Inside a robot's wrist joint, one hollow shaft carries everything that turns with the motor, at up to 3,030 rpm and 0.9 N m. A fixed-length stack sits on it, given here in mm from its front end: the reducer's input, bored 18.5, at 0 to 11; a 20 × 27 × 4 bearing at 11 to 15; the motor's magnets, bored 22.5, at 20 to 38; a second such bearing at 42 to 46; an encoder ring, bored 19.5, at 52 to 56; and a clutch hub, bored 18, from 56.5 to 65.5, where the cable tube's bearing begins and the shaft must have ended. A 15 mm cable tube passes through and must not touch. The reducer's input and the clutch hub are pressed on and carry torque; the magnets and the encoder ring are bonded. Pressing the hub takes up to 2.8 kN, with the shaft standing on its front end. Yearly need: 450.

Parts must go on from both ends, so the diameters fall away from one collar, 25.5 across, against which the magnets stop. The shaft is 65 long, with a 16 mm bore that leaves 0.5 round the cable tube.

That bore makes the walls thin: 1.0 under the clutch hub and 1.3 at the nose. The hub's seat is 18.04, a press of 0.04. If the shaft took all of it, the stress would be 207,000 × 0.04 / 18 = 460 MPa, too much for plain mild steel. Quenched and tempered 42CrMo4 bears it. Pressing with 2.8 kN puts about 77 MPa on the chamfered nose.

The shaft is turned in two chuckings, and its seats are ground after heat treatment. The bearing seats are 20.01, a light press, each ending at a 22.46 shoulder. The bonded seats are 0.04 under their bores for glue. The rear bearing passes over the 19.46 encoder seat and the tail without scraping either.

The model, in CadQuery:

```python
"""Small rotor shaft. z = 0 is the reducer's front face; the shaft's front end lies at z = 13, and its tail points to +z."""

import cadquery as cq

PLAY = 0.04  # comes off a spigot that locates, or is bonded
TIGHT = 0.04  # goes onto a seat that is pressed and carries torque
JOURNAL_TIGHT = 0.01
BEARINGS = {6702: (15, 21, 4, 17), 6704: (20, 27, 4, 22.6)}
MOTOR_RING_UP = 2
STAR_UP = 13
STAR_THICKNESS = 4
CLUTCH_UP = 6.5
CLUTCH_FLANGE = 1.5
LINING = 1
GENERATOR = 8

bearing = BEARINGS[6704]
tube_bearing = BEARINGS[6702]
bore = 16
magnet_seat = 22.5
tail = 18  # the shaft's end, under the clutch

# Heights are measured from the reducer's front face.
reducer_length = 22
can_end = 57
stator_start = 32

bearing_width = bearing[2]
front_bearing = reducer_length + 2
rear_bearing = can_end - 2
deck = can_end + max(bearing_width, 5) + 1

CLUTCH_TOP = STAR_UP + STAR_THICKNESS + LINING + CLUTCH_FLANGE
TUBE_BEARING_UP = CLUTCH_TOP - tube_bearing[2]


def chamfered(profile, size):
    """A counter-clockwise half section (radius, z) with its square outside corners broken."""
    points = []
    for before, here, after in zip(profile[-1:] + profile, profile, profile[1:] + profile[:1]):
        corner = cq.Vector(*here)
        into, out = corner - cq.Vector(*before), cq.Vector(*after) - corner
        leg = min(size, into.Length * 0.4, out.Length * 0.4)
        if leg >= 0.2 and into.normalized().cross(out.normalized()).z > 0.99:
            points += [(corner - into.normalized() * leg).toTuple()[:2], (corner + out.normalized() * leg).toTuple()[:2]]
        else:
            points.append(here)
    return points


nose = (bearing[0] - 1.5 + TIGHT) / 2
journal = (bearing[0] + JOURNAL_TIGHT) / 2
seat = (magnet_seat - PLAY) / 2
ring = (bearing[0] - 0.5 - PLAY) / 2

start = reducer_length - 1 - GENERATOR
end = deck + TUBE_BEARING_UP - 0.5
collar = stator_start + 1
journal_start = front_bearing + 0.2

# radius, low end, high end
steps = [
    (nose, start, journal_start),
    (journal, journal_start, front_bearing + bearing_width),
    (seat, front_bearing + bearing_width, collar - 2),
    (seat + 1.5, collar - 2, collar),
    (seat, collar, rear_bearing),
    (journal, rear_bearing, deck + MOTOR_RING_UP),
    (ring, deck + MOTOR_RING_UP, deck + CLUTCH_UP),
    ((tail + TIGHT) / 2, deck + CLUTCH_UP, end),
]
profile = chamfered([(bore / 2, start), *((r, z) for r, low, high in steps for z in (low, high)), (bore / 2, end)], 0.3)

result = cq.Workplane("XZ").polyline(profile).close().revolve(360, (0, 0, 0), (0, 1, 0))
```
